In the neck behind each of an oven's two heater banks, a 0.3 kg sheet baffle keeps 350 °C gas away from the cover plate, which should stay near 180 °C, and two posts hold it there. Each post stands on the plate's inner face midway between two heater legs whose 22 mm collars leave a space of 26 mm, and it carries the 1 mm baffle, which has a 7 mm hole for it, with the near face 60 mm from the plate. The bank is drawn out to change a heater, and the baffle must then come off from the side that faced the chamber; 480 posts are needed a year.

The post holds little weight but joins a hot sheet to a cooler plate, so it should be slim and conduct badly. I use 12 mm bright round bar of stainless 304, faced to 60 mm and tapped on the lathe; the plain end is welded to the plate.

At 16 W/mK the post passes 16 x 0.000113 / 0.06 = 0.03 W/K, or about 5 W over the 170 K between baffle and plate.

The free end has an M6 thread 12 mm deep. A 10 mm screw through the 1 mm baffle holds over 9 mm, and it comes out from the chamber's side. The bar leaves 3 mm of wall round the thread, and its end face is a wide enough seat round the baffle's 7 mm hole. It also stands 7 mm clear of the heater collars on each side. The tapped end has a 0.3 mm chamfer.

The model, in build123d:

```python
"""Baffle stud."""

import math
from build123d import *

G18, G14, G38 = 9.728, 13.157, 16.662  # ISO 228 pipe threads
GL45 = 45
PITCH = {3: 0.5, 4: 0.7, 5: 0.8, 6: 1, 8: 1.25, 20: 1.5, GL45: 4, G18: 0.907, G14: 1.337, G38: 1.337}  # M20 is fine
RUN_OUT, DRILL_POINT = 3, 118  # pitches of core hole beyond a blind thread, and the angle of its point
STUD_D, STUD_THREAD = 12, 12  # standoffs in the chamber
BAFFLE_STUD = 60
ON, UNDER = (Align.CENTER, Align.CENTER, Align.MIN), (Align.CENTER, Align.CENTER, Align.MAX)
CUT = Mode.SUBTRACT


def core(d):
    """The tapping drill for a thread."""
    return round(d - PITCH[d], 1)


def tapped(d, depth, *places):
    """Blind threads under these places, each with its core hole and the drill's point beyond it."""
    r, floor = core(d) / 2, depth + RUN_OUT * PITCH[d]
    with Locations(*places):
        Cylinder(d / 2, depth, align=UNDER, mode=CUT)
        Cylinder(r, floor, align=UNDER, mode=CUT)
        with Locations((0, 0, -floor)):
            Cone(0, r, r / math.tan(math.radians(DRILL_POINT / 2)), align=UNDER, mode=CUT)


length = BAFFLE_STUD

with BuildPart() as post:
    Cylinder(STUD_D / 2, length, align=ON)
    chamfer(post.edges().group_by(Axis.Z)[-1], 0.3)
    tapped(6, STUD_THREAD, (0, 0, length))

result = post.part
```
